A camera robot's column is braced by three struts, each a tube with a rod sliding in it. This part joins the two where they overlap.

- Tube: 15.875 mm outside, with a 4 mm cross hole 20 mm back from its end.
- Rod: 12.7 mm, coming out of the tube. A 4 × 24 mm spring pin goes through this part, tube and rod, and carries the strut's 3.2 kN.
- A star knob, M6 × 9 with a 4 × 6 mm dog point, enters a cross hole in the rod. That hole lies 15 mm beyond the tube's end, square to the spring pin.
- Tube and rod must not rattle in each other or in this part.
- Indoors, in public view, handled by installers.
- 600 a year.

The pin carries the strut's force from tube to rod, so this block only has to hold the pin and take up play. I saw it from 25.4 mm square 6061 bar, 56 mm long. The flats give the drill and the screws a square start, and the 24 mm pin ends below the surface on both sides.

One end is bored 16.5 mm for 28 mm, so the tube stops against a step. The rest is 13 mm for the rod. With the step as datum, the pin hole comes 20 mm back and the M6 knob thread 15 mm forward, on the neighbouring face.

Two opposed M4 set screws, 8 mm behind the step, press on the tube through a 4.5 mm wall. The knob does the same for the rod. Corners are rounded to 4 mm, and two faces carry shallow seams, 1 mm deep. The block is tumbled and powder coated, with bores, pin hole and threads plugged, as the coat would jam the screws and tighten the rod's bore.

The part in CadQuery (millimetres):

```python
"""Strut clamp. z = 0 is the end that the tube enters; the tube stops against the step at z = 28."""

import cadquery as cq

CLAMP, CLAMP_R, CLAMP_L, CLAMP_PIN, CLAMP_SCREW, CLAMP_KNOB = 25.4, 4, 56, 8, 20, 43
CLAMP_SEAM, CLAMP_SEAM_AT = (1.587, 1), 7  # width and depth of the seams on its front and back; the long one from the middle. They are shallow
SPRING_PIN = (4, 24)  # through clamp, tube and rod: it carries the strut's pull


def clamp_holes(body):
    pin = cq.Workplane("YZ").center(0, CLAMP_PIN).circle(SPRING_PIN[0] / 2).extrude(CLAMP, both=True)
    screws = cq.Workplane("YZ").center(0, CLAMP_SCREW).circle(4 / 2).extrude(CLAMP, both=True)
    knob = cq.Workplane("XZ").center(0, CLAMP_KNOB).circle(6 / 2).extrude(CLAMP)
    return (
        body.faces("<Z").workplane(origin=(0, 0, 0))
        .cboreHole(13, 16.5, CLAMP_L / 2)
        .cut(pin)
        .cut(screws)
        .cut(knob)
    )


def clamp_seams(body):
    width, depth = CLAMP_SEAM
    for side in (1, -1):
        middle = (side * CLAMP / 2, 0, CLAMP_L / 2)
        long_seam = cq.Workplane(origin=middle).center(0, side * CLAMP_SEAM_AT).box(2 * depth, width, CLAMP_L + 4)
        cross_seam = cq.Workplane(origin=middle).box(2 * depth, CLAMP + 4, width)
        body = body.cut(long_seam).cut(cross_seam)
    return body


clamp = (
    cq.Workplane("XY")
    .box(CLAMP, CLAMP, CLAMP_L, centered=(True, True, False))
    .edges("|Z")
    .fillet(CLAMP_R)
)

result = clamp_seams(clamp_holes(clamp))
```
